Please design the middle housing of a robot joint. Datum: its rear face, z forwards, angles from +x.

- Rear: a motor base with a 48.98 mm spigot, 6 mm long, and six M1.6 screws on 52.2 mm, from 30° every 60°.
- Inside: a 48.4 mm rotor, fitted from the rear, spins from z 6.7 to 25.1.
- Output bearing: 37 mm outside, 4 mm wide, from z 26.5. It brings 163 N sideways and 125 N rearwards.
- Front: a gear housing, 57 mm outside and 55 mm in its bore, seats at z 31.45; its skirt ends at z 27.8. Six M2.5 screws on 51 mm, from 0°, reach back to z 25.8.
- Two sockets at 60° and 120°, 15.4 mm wide, top at z 4.45, slide in from the rear. Side lugs, 16.8 mm across, pull outwards at 25.2 mm from the axis.

Motor reaction is 1.88 N m. Splashes, -20 to 80 °C. 2,000 a year.

The rotor must enter from behind, yet the front screws lie almost on its edge: their threads reach in to radius 24.25 and the rotor out to 24.2. They therefore thread through a solid front wall, with 5.4 mm of full thread.

The part is turned from 6061-T6 bar and black anodised. A 49 mm rear bore lets the rotor pass and leaves 4 mm of wall. That puts 0.8 mm of metal between the M1.6 threads and the bore. Beyond it the room opens to 54 mm, and the wall drops to 1.5 mm to save mass.

The bearing seat is 37.02 mm, a sliding fit for bonding, because the warm aluminium outgrows the ring by about 0.026 mm. Seat and 54.98 mm front spigot are cut from the same side, so they run true.

The socket windows open to the rear and are 0.1 mm wider than the sockets on each side. Slots catch the lugs at 25.3 mm.

The part in build123d (millimetres):

```python
"""Motor housing."""

from math import cos, radians, sin, tan
from build123d import *

body_d = 57
gear_housing_l, motor_housing_l = 17.5, 27.7
base_flange_t = 1.3
cover_t = 1
lead_in = 0.3
edge_break = 0.15
spigot_play = 0.02
glue_gap = 0.02
mount_angle = 30
rim_circle, rim_count = 51, 6
M1_6 = (1.6, 0.35, 1.25, 1.8)
M2_5 = (2.5, 0.45, 2.05, 2.7)
front_bearing = (35, 44, 5, 37.5)  # 6707-2RS
rear_bearing = (30, 37, 4, 32.2)  # 6706-ZZ
rear_seat_d = rear_bearing[1] + glue_gap
shoulder_t, shoulder_h, collar_t = 0.8, 1, 0.5  # lips and collars that bearings stop on
end_gap = 0.1  # the rear bearing is bonded where it comes to rest, so far off its lip; that leaves the output no end float
seal_relief = 0.2
ring_w = 6.5
cage_l = 6.8
washer_t = 0.2
planet_float = 0.2
planet_room_h = cage_l + 2 * washer_t + planet_float
spigot_d, sump_d, sump_depth = 55, 43.5, 1
motor_bore, motor_room_d, motor_bore_l = 49, 54, 7.5
rear_circle, rear_count = 52.2, 6  # 1.5 d from the rim and 0.8 from the motor's bore
rear_thread_depth, rear_drilled = 3.5, 4.6
seal_gap = 0.55
socket_angles = (60, 120)
socket_w, socket_h, socket_l, socket_r, window_play = 15.4, 5.2, 9, 18.3, 0.1
lug_l, lug_w, lug_back, lug_slot_w = 2, 0.7, 3.1, 2.5  # anchor lugs, behind the socket's face
tape_r = 20.6
base_z = cover_t
housing_z = base_z + base_flange_t
seam_z = housing_z + motor_housing_l
face_z = seam_z + gear_housing_l
front_bearing_z = face_z - shoulder_t - seal_relief - front_bearing[2]
flange_z = front_bearing_z - shoulder_t
planet_z = flange_z - (planet_room_h + cage_l) / 2
ring_z = planet_z + (cage_l - ring_w) / 2
carrier_z = flange_z - planet_room_h - collar_t - rear_bearing[2]
lip_z = carrier_z - end_gap
partition_z = lip_z - shoulder_t
socket_z = base_z + seal_gap
roof_z = socket_z + socket_h + seal_gap
OUTWARD = (Align.MIN, Align.CENTER)


def polar(r, angle):
    return r * cos(radians(angle)), r * sin(radians(angle))


def spaced(count, first=0):
    return [first + 360 * k / count for k in range(count)]


def above(foot, corners):
    """Corners (diameter, level, chamfer) of a turned piece, measured from its own foot."""
    return [(d, round(z - foot, 3), *cut) for d, z, *cut in corners]


def half_section(corners):
    """The sketch that a turned piece is revolved from."""
    with BuildSketch(Plane.XZ) as sketch:
        Polygon(*[(d / 2, z) for d, z, *_ in corners], align=None)
        for d, z, *cut in corners:
            if cut:
                chamfer(sketch.vertices().sort_by_distance((d / 2, z))[0], cut[0])
    return sketch.sketch


def socket_windows(from_r, width):
    with BuildSketch() as sketch:
        for a in socket_angles:
            with PolarLocations(from_r, 1, a):
                Rectangle(body_d / 2, width, align=OUTWARD)
    return sketch.sketch


push_stop_r = socket_r - window_play
pull_stop_r = socket_r + socket_l - lug_back + lug_l / 2 + window_play


def socket_rooms():
    """The sockets' outline, shared with the motor base. In this housing the lugs' slots take the pull of a plug; the walls that take its push and squeeze the sealing tape are the base's."""
    with BuildSketch() as sketch:
        add(socket_windows(tape_r, socket_w + 2 * window_play))
        for a in socket_angles:
            with PolarLocations(push_stop_r, 1, a):
                RectangleRounded(pull_stop_r - lug_slot_w / 2 - push_stop_r, socket_w + 2 * seal_gap, lug_slot_w / 2, align=OUTWARD)
            with PolarLocations(tape_r, 1, a):
                Rectangle(pull_stop_r - lug_slot_w / 2 - tape_r, socket_w + 2 * seal_gap, align=OUTWARD)
            with PolarLocations(pull_stop_r - lug_slot_w / 2, 1, a):
                SlotCenterToCenter(socket_w + 2 * lug_w, lug_slot_w, 90)
    return sketch.sketch


def tapped_holes(screw, depth, drilled, places, mouth=0.0):
    """Blind threads, drawn at their major diameter, with the tap drill's hole below them."""
    d, _, drill, _ = screw
    point = drill / 2 * tan(radians(20))
    with BuildPart() as hole:
        revolve(half_section([(0, 0), (d + 2 * mouth, 0), *([(d, -mouth)] if mouth else []), (d, -depth), (drill, -depth), (drill, -drilled), (0, -drilled - point)]), Axis.Z)
    return [place * hole.part for place in places]


motor_housing_section = above(housing_z, [
    (body_d, housing_z, edge_break), (body_d, seam_z, edge_break),
    (spigot_d - spigot_play, seam_z), (spigot_d - spigot_play, ring_z, lead_in),
    (sump_d, ring_z, edge_break), (sump_d, ring_z - sump_depth),
    (rear_seat_d, ring_z - sump_depth, lead_in), (rear_seat_d, lip_z),
    (rear_bearing[1] - 2 * shoulder_h, lip_z), (rear_bearing[1] - 2 * shoulder_h, partition_z),
    (motor_room_d, partition_z), (motor_room_d, housing_z + motor_bore_l),
    (motor_bore, housing_z + motor_bore_l), (motor_bore, housing_z, lead_in)])

with BuildPart() as housing:
    revolve(half_section(motor_housing_section), Axis.Z)
    # Threads of the rim screws, through the partition
    with Locations((0, 0, ring_z - housing_z)):
        with PolarLocations(rim_circle / 2, rim_count):
            Hole(M2_5[0] / 2, ring_z - partition_z)
    # Threads of the base screws
    places = [Pos(*polar(rear_circle / 2, a)) * Rot(X=180) for a in spaced(rear_count, mount_angle)]
    add(tapped_holes(M1_6, rear_thread_depth, rear_drilled, places), mode=Mode.SUBTRACT)
    # Windows of the sockets
    extrude(socket_rooms(), roof_z - housing_z, mode=Mode.SUBTRACT)

result = housing.part
```
